- Closes the right side of a robot's upper arm, where the cable harness turns round the elbow axis.
- Datum: the elbow axis on the arm's flat seat, x forward, z up.
- Opening in the arm: rounded to a 49.5 mm radius about the axis, narrowing to about 37 mm radius some 177 mm below, between x = −24 and −4.
- M4 threads, 10.5 mm deep, at (±51.5, 3), (−60, −146), (37.5, −146), (−36, −213.5) and (7, −213.5).
- Seal: a 1 mm rubber sheet on the arm's rim, which is 6.5 mm wide under the cover, to be squeezed by 20%.
- Harness: 19 mm thick. Its tie stands 13.7 mm above the seat, and its free turn needs room to breathe.
- The arm passes door frames 42 mm outside the seat.
- Coolant spray, and immersion to 1 m.
- 10,000 a year.

Under a metre of water the cover sees 10 kPa on about 0.028 m², or 280 N. The water presses the cover on to its seat and pulls on none of the six screws, so tightness depends on an even gasket, not on strength. Each screw hole has a collar 0.8 mm high on the rim's underside. It lands on the arm and stops the 1 mm sheet at 20% squeeze.

The shell rises 24.2 mm over a rounded bevel to a flat crown. This leaves about 9 mm above the harness tie for the cable turn to wind and unwind, and stays well inside the door frames.

An open, shallow shell at this volume suits pressure die casting in A380 with 2 mm walls. The bevel leans in all round, so it also serves as draft. Screw pockets open toward the rim and leave 6 mm under the heads, so short M4 × 16 screws reach 9 mm into the arm. Paint protects the outside.

CAD program (CadQuery, mm):

```python
"""Right arm cover. x points forward, y up the arm and z out of its side; the elbow axis is at x = 0, y = 330, and z = 0 lies 0.8 outside the arm's seat."""

import math
import cadquery as cq

UPPER_ARM = 330
COVER_WALL = 2
GASKET = 0.8
COLLAR = {3: 5.8, 4: 6.6}  # a collar round each screw sets the squeeze, and the gasket passes inside it
DRAFT = 1.5
PRONG = [(0, UPPER_ARM, 56), (-24, 153, 43), (-4, 154, 44)]
PRONG_CROWN = [(0, UPPER_ARM - 4, 40), (-25, 155, 26), (-2, 156, 26)]
PRONG_SEAT = 88
PRONG_OUT = 113
PRONG_SCREWS = [(51.5, 333, 3), (-51.5, 333, 177), (-60, 184, 180), (-36, 116.5, 252), (7, 116.5, 286), (37.5, 184, 0)]
CLEAR = {2.5: 2.9, 3: 3.4, 4: 4.5, 5: 5.5, 6: 6.6, 10: 11, 12: 13.5}
HEAD = {2.5: (4.5, 2), 3: (5.5, 2.5), 4: (7, 3), 5: (8.5, 4), 6: (10, 5), 10: (16, 8), 12: (18, 10)}  # ISO 4762: diameter, key
SLOPE = math.tan(math.radians(DRAFT))


def polar(r, angle, u=0, v=0):
    return u + r * math.cos(math.radians(angle)), v + r * math.sin(math.radians(angle))


def outline(circles, z, grow=0):
    """The wire of a band drawn round the circles, at height z."""
    circles = [(u, v, r + grow) for u, v, r in circles]
    pairs = list(zip(circles, circles[1:] + circles[:1]))
    normals = [math.degrees(math.atan2(b[1] - a[1], b[0] - a[0]) - math.acos((a[2] - b[2]) / math.dist(a[:2], b[:2]))) for a, b in pairs]
    first = circles[0]
    band = cq.Workplane("XY", origin=(0, 0, z)).moveTo(*polar(first[2], normals[-1], *first[:2]))
    for k, (a, b) in enumerate(pairs):
        start, turn = normals[k - 1], (normals[k] - normals[k - 1]) % 360
        band = band.threePointArc(polar(a[2], start + turn / 2, *a[:2]), polar(a[2], start + turn, *a[:2]))
        band = band.lineTo(*polar(b[2], normals[k], *b[:2]))
    return band.close().val()


def slab(circles, levels):
    """A loft of one outline through levels (height, growth)."""
    return cq.Workplane(obj=cq.Solid.makeLoft([outline(circles, h, grow) for h, grow in levels], True))


def pillow(rim, crown, height, wall=0):
    """A cover's body on z = 0, rising from its rim over a rounded bevel to a flat crown; with wall, the room under it."""
    bevel = [(0, 0), (0.07, 0.3), (0.28, 0.58), (0.61, 0.83), (1, 1)]
    rings = [[tuple(p + (q - p) * t for p, q in zip(a, b)) for a, b in zip(rim, crown)] for t, _ in bevel]
    return cq.Workplane(obj=cq.Solid.makeLoft([outline(ring, height * h - wall, -wall) for ring, (_, h) in zip(rings, bevel)]))


COVER_FLOOR = {3: 4, 4: 6}  # under the head of a cover's screw


def notch(u, v, angle, m):
    return [(u, v, HEAD[m][0] / 2 + 0.5), (*polar(16, angle, u, v), HEAD[m][0] / 2 + 1.5)]


def side_cover(rim, crown, height, screws, m):
    """A hollow cover with the bosses, the open pockets, the cored holes and the collars of its rim screws."""
    top = height + 1
    places = cq.Workplane("XY").pushPoints([s[:2] for s in screws])

    room = pillow(rim, crown, height, COVER_WALL)
    for s in screws:
        room = room.cut(slab(notch(*s, m), [(-3, COVER_WALL - 0.4), (top, COVER_WALL + 1.5 * top * SLOPE)]))

    cover = pillow(rim, crown, height).cut(room)
    for s in screws:
        cover = cover.cut(slab(notch(*s, m), [(COVER_FLOOR[m], 0), (top, 1.5 * top * SLOPE)]))

    hole = cq.Solid.makeCone(CLEAR[m] / 2, (CLEAR[m] + 0.5) / 2, COVER_FLOOR[m] + 1)
    cover = cover.cut(places.eachpoint(lambda loc: hole.moved(loc)))

    collar = (
        cq.Workplane("XZ")
        .polyline([
            (CLEAR[m] / 2, 0),
            (CLEAR[m] / 2 + GASKET * SLOPE, -GASKET),
            (COLLAR[m] / 2 - GASKET * SLOPE, -GASKET),
            (COLLAR[m] / 2, 0),
        ])
        .close()
        .revolve(360, (0, 0), (0, 1))
        .val()
    )
    return cover.union(places.eachpoint(lambda loc: collar.moved(loc)))


result = side_cover(PRONG, PRONG_CROWN, PRONG_OUT - PRONG_SEAT - GASKET, PRONG_SCREWS, 4)
```
